Chips leave a mulching rotor at up to 41 m/s. Two flexible curtains of one design hold them in: one on the rear wall of the chamber, one on the front flap.

Each hangs from twelve M6 bolts in a row, 102 mm apart, under a steel strip 32 mm wide that is centred on the row. The chamber is 1,260 mm wide between its walls. At the rear the ground lies 122 mm below the bolts at the machine's lowest setting; the curtain should nearly reach it without dragging. The front one must fold back over stems and return.

Frost, sun, mud and torn branches are normal. Owners will replace it on site. 120 a year.

It must stop chips, yet bend for every stem, so natural rubber fits: it resists tearing and stays supple in frost. At 8 mm thick it is heavy enough to hang straight.

The sheet is 1,244 mm wide, which leaves 8 mm at each wall so that it swings freely. It hangs 117 mm below the bolt row, 5 mm short of the ground at the rear. Above the row it reaches 18 mm, 2 mm past the clamping strip's edge, so the strip grips over its full width.

The twelve holes are 8 mm for M6 bolts. That slack takes up the stretch of a long rubber sheet when someone hangs it in the field. The strip, not the holes' edges, carries the pull.

It is a plain rectangle cut from sheet, with no mould, and the same piece serves front and rear.

CAD program (CadQuery, mm):

```python
"""Skirt."""

import cadquery as cq

FLAP_Y = 624
SKIRT_T = 8
SKIRT_H = 135
STRIP_BOLT_YS = [-561 + 102 * k for k in range(12)]

result = (
    cq.Workplane("XY")
    .center(SKIRT_H / 2 - 18, 0)
    .rect(SKIRT_H, 2 * (FLAP_Y - 2))
    .center(18 - SKIRT_H / 2, 0)
    .pushPoints([(0, y) for y in STRIP_BOLT_YS])
    .circle(8 / 2)
    .extrude(SKIRT_T)
)
```
